We need a finger knob for the friction setting of a camera mount, 200 a year.

It goes on a stainless screw with a knurled head, 12 mm in diameter and 12 mm long. Along the screw's axis, from the mount's vertical axis, that head runs from 23 to 35 mm. Turned fully in, the screw moves 1.6 mm closer, and then the head's inner face meets the housing at 21.4 mm. The head must do the stopping, so the knob may not touch first.

The screw works against a spring of at most 78 N on a fine greased thread, so the torque is small. The knob must never slip or come off its head. It should be easy to tell by touch from the lock lever on the other side, and work with wet fingers. The rover's lid lies 27 mm below the axis. It is used outdoors from 0 to 40 °C.

Little torque means that a small round knob will do, and a round shape can't be mistaken for a lever. It is 19 mm in diameter and 15 mm long, with twelve flutes for wet fingers and a rounded outer edge. That leaves plenty of room above the lid.

PA12, printed from powder, needs no tool for 200 a year, and prints the flutes inside and outside in one go.

A 16 mm neck reaches in to 24 mm and leaves 1 mm of the steel head bare, so steel meets the housing first.

The bore is 12.3 mm wide and 11 mm deep, closed at the outer end. It is glued on with epoxy, which fills four flutes in the bore as well as the screw's knurl. The joint is therefore keyed against turning, and there it doesn't rely on the glue sticking to nylon. Against a pull the flutes are no help, as they run straight out through the neck: with them alone, only glue sticking to nylon would keep the knob from coming off. So the bore also has a ring groove 2 mm wide and 1 mm deep, from 28 to 30 mm along the screw's axis. It is filled with epoxy before the knob is pushed on, which sets as a collar round the steel head, too wide to leave through the bore. The thinnest wall, in the neck behind a flute, is still just over 1 mm.

The part in FreeCAD (millimetres):

```python
"""Drag knob: z points outward along the screw's axis, and z = 0 lies 27 mm from the mount's vertical axis."""

import math

import FreeCAD as App
import Part
from FreeCAD import Vector

DRAG_AT = 15.5
DRAG_SHANK = 7.5
GRIP_D = 12
GRIP_L = 12
GRIP_PLAY = 0.3
LEVER_AT = 27
NECK_D = 16
NECK_L = 3
KNOB_D, KNOB_L, KNOB_FLUTES = 19, 15, 12
GROOVE_AT, GROOVE_W, GROOVE_DEPTH = 28, 2, 1


def cylinders_around(ring_r, start, count, r, length, z):
    cylinders = []
    for i in range(count):
        a = math.radians(start + i * 360 / count)
        cylinders.append(Part.makeCylinder(r, length, Vector(ring_r * math.cos(a), ring_r * math.sin(a), z)))
    return cylinders


knob = Part.makeCylinder(KNOB_D / 2, KNOB_L)
knob = knob.makeFillet(2, [e for e in knob.Edges if e.CenterOfMass.z > KNOB_L - 0.01])
flutes = cylinders_around(KNOB_D / 2, 15, KNOB_FLUTES, 1.2, KNOB_L, 3)
neck = Part.makeCylinder(NECK_D / 2, NECK_L, Vector(0, 0, -NECK_L))

bore_z = DRAG_AT + DRAG_SHANK - LEVER_AT
bore_r = (GRIP_D + GRIP_PLAY) / 2
bore = Part.makeCylinder(bore_r, GRIP_L, Vector(0, 0, bore_z))
# epoxy keys into these flutes and the screw's knurl
bore = bore.multiFuse(cylinders_around(bore_r, 0, 4, 0.8, GRIP_L, bore_z))

# the epoxy in this ring keeps the knob from being pulled off
groove = Part.makeCylinder(bore_r + GROOVE_DEPTH, GROOVE_W, Vector(0, 0, GROOVE_AT - LEVER_AT))

result = knob.cut(flutes).fuse(neck).cut(bore).cut(groove).removeSplitter()
Part.show(result)
```
